Background: a locket hangs from a loose folded loop of strip, and this part links that loop to the body.

Requirements:
- Fix to the top end of the back half, a brass shell 0.35 mm thick with a nearly upright wall. The lid above the seam must open freely, so only the wall below the seam is available, about 0.85 mm of it before the shoulder begins.
- The loop is strip 0.6 mm thick. Where it passes through this part it is 1.4 to 1.6 mm wide, and its opening there is 1.2 mm across. It must swing and slide freely.
- A chain pull of 30 N, away from the body in the plane of the seam.
- It stands in the plane of the body, so that the locket lies flat, and reaches out no more than 4 mm.
- Gold look; worn on skin; 10,000 a year.

One turn of 0.8 mm phosphor bronze wire, C521, wound on a mandrel, does this. The wire leaves 0.4 mm of play in the loop's 1.2 mm opening and just fits the 0.85 mm of wall. At 3.6 mm outside, the hole is 2.0 mm, enough for strip up to 1.6 mm wide and 0.6 mm thick to turn in.

A round ring would touch the shell at little more than a point. I grind a flat 0.45 mm deep on one side, about 2.4 mm long and 0.8 mm high. Its 1.7 mm² carries 30 N at 18 MPa in the hard solder. The wire's joint lies in this flat, so the same solder closes it.

The torch softens the wire, and the edges of the strip load the ring unevenly. I estimate that a ring of brass reaches yield near 30 N. That is the whole chain pull, so brass leaves no margin, and thicker wire would not fit the wall. Hence the phosphor bronze. Softened by the torch, it yields at about one and a half times the stress of the brass, which brings the ring to about 45 N, half as much again as the pull. This is an estimate too, and needs a pull test. The bronze takes hard solder as brass does, and the locket's gold plating covers its redder colour.

The model, in CadQuery:

```python
"""Ring."""

import cadquery as cq

RING_D, RING_WIRE = 3.6, 0.8  # phosphor bronze C521; brass softened by the torch would yield at the full chain pull
RING_FLAT = 0.45
RING_R = (RING_D - RING_WIRE) / 2

ring = (
    cq.Workplane("XZ")
    .moveTo(RING_R, 0)
    .circle(RING_WIRE / 2)
    .revolve(360, (0, 0, 0), (0, 1, 0))
)
flat = (
    cq.Workplane("YZ")
    .workplane(offset=RING_D / 2 - RING_FLAT)
    .rect(2 * RING_D, 2 * RING_D)
    .extrude(RING_D)
)

result = ring.cut(flat)
```
